- A coloured skirt round the foot of an indoor reception robot. It hides the chassis and takes kicks, but carries no weight.
- Datum: robot's centre, x left, y rear; z = 0 at the underside of the deck above, mm.
- Deck edge to match: flanks x ±240, toes R71 about (±169, ±166), bows of R400 reaching y ±184 front and rear, joined to the toes by R28 hollows.
- The deck rests on posts of its own and may sit 0.6 low; it must never rest on the skirt.
- Chassis plate: underside at z −28, M4 threads at (0, ±163) and (±219, ±120).
- Kept free inside: caster races Ø38 at (±175, ±180), brake levers out to x ±197, wheels and battery, all fitted from below.
- The levers' finger tabs reach on to x ±209.5 below the skirt, and rise to z −37.8 at most.
- Lowest point allowed: z −35.
- 200 a year, painted to the client's colour.

A closed ring with a visible outside and a floor flange suits one vacuum forming in a hollow tool, which gives the show face its shape directly. ABS takes kicks and paint.

The piece starts as a shallow pan with 3 mm walls. Its sides have 2° of draft to leave the tool, and an 8 mm radius rounds the lower edge. The floor fills the space from z −31 to the chassis plate at −28, so six M4 screws from below clamp it flat.

A router opens the floor 32 mm inside the deck's outline. The flange that remains holds the screws 21 mm in from the edge, and clears the caster races by nearly 5 mm and the levers' arms by 11 mm. The levers' finger tabs reach 1.5 mm under it, but stay nearly 7 mm below.

The rim stops 0.8 mm under the deck. With the deck 0.6 mm low, 0.2 mm is still open. That holds only if the rim's height is taken from the floor's upper face, which seats on the chassis plate but which the hollow tool doesn't shape: a floor formed 0.3 mm thin would lift a rim cut from the outside into the deck. So the skirt is screwed to a flat plate by its six holes for trimming, and the rim is cut 27.2 mm at most above the floor's upper face.

The part in FreeCAD (millimetres):

```python
"""Base band."""

import math
import FreeCAD as App
import Part
from FreeCAD import Vector

SIDES = (1, -1)  # the robot's left (+x) and right; it looks to -y
WALL = 3
BAND_Z = 61
DECK_Z = 92
LOBE_X, LOBE_Y, LOBE_R = 169, 166, 71
BOW_Y, BOW_R, NOTCH_R = 184, 400, 28  # the bowed edge between two feet
BAND_DRAFT = 2
BAND_R = 8
BAND_GAP = 0.8  # under the deck, so that the body seats on its posts and never on the band's rim
BAND_FLANGE = 32
BAND_SCREWS = [(0, y * 163) for y in SIDES] + [(x * 219, y * 120) for x in SIDES for y in SIDES]
CLEAR = {2: 2.4, 3: 3.4, 4: 4.5, 5: 5.5, 6: 6.6, 8: 9, 10: 11}


def base_outline(inset, z):
    """Four toes, joined by straight flanks and, over a notch, by a bow in front and behind."""
    bow, toe = Vector(0, BOW_Y - BOW_R, z), Vector(LOBE_X, LOBE_Y, z)
    to_bow, to_toe, apart = BOW_R + NOTCH_R, LOBE_R + NOTCH_R, (toe - bow).Length
    angle = math.degrees(math.acos((to_bow ** 2 + apart ** 2 - to_toe ** 2) / (2 * to_bow * apart)))
    up = App.Rotation(Vector(0, 0, 1), angle).multVec((toe - bow).normalize())
    notch = bow + up * to_bow
    to_notch = (notch - toe).normalize()

    # tip and hollow of one toe, each arc by its start, middle and end
    quarter = [
        toe + Vector(LOBE_R - inset, 0, 0),
        toe + (Vector(1, 0, 0) + to_notch).normalize() * (LOBE_R - inset),
        toe + to_notch * (LOBE_R - inset),
        notch - (to_notch + up).normalize() * (NOTCH_R + inset),
        bow + up * (BOW_R - inset),
    ]
    back = quarter + [Vector(0, BOW_Y - inset, z)] + [Vector(-p.x, p.y, z) for p in reversed(quarter)]
    front = [Vector(-p.x, -p.y, z) for p in back]

    edges = []
    for points, following in ((back, front), (front, back)):
        for i in range(0, len(points) - 1, 2):
            edges.append(Part.Arc(points[i], points[i + 1], points[i + 2]).toShape())
        edges.append(Part.LineSegment(points[-1], following[0]).toShape())  # flank
    return Part.Wire(edges)


def band_form(inset=0, top=2):
    """The solid pan, drafted from the deck's underside, which is at z = 0."""
    bottom = BAND_Z - DECK_Z + inset
    slope = math.tan(math.radians(BAND_DRAFT))
    pan = Part.makeLoft([base_outline(inset - z * slope, z) for z in (bottom, top)], True, True)
    rim = [e for e in pan.Edges if e.CenterOfMass.z < bottom + 0.01]
    return pan.makeFillet(BAND_R - inset, rim)


band = band_form(top=-BAND_GAP).cut(band_form(WALL))
opening = Part.Face(base_outline(BAND_FLANGE, BAND_Z - DECK_Z))
band = band.cut(opening.extrude(Vector(0, 0, DECK_Z - BAND_Z)))
for x, y in BAND_SCREWS:
    band = band.cut(Part.makeCylinder(CLEAR[4] / 2, DECK_Z - BAND_Z + 2, Vector(x, y, BAND_Z - DECK_Z - 1)))

result = band
Part.show(result)
```
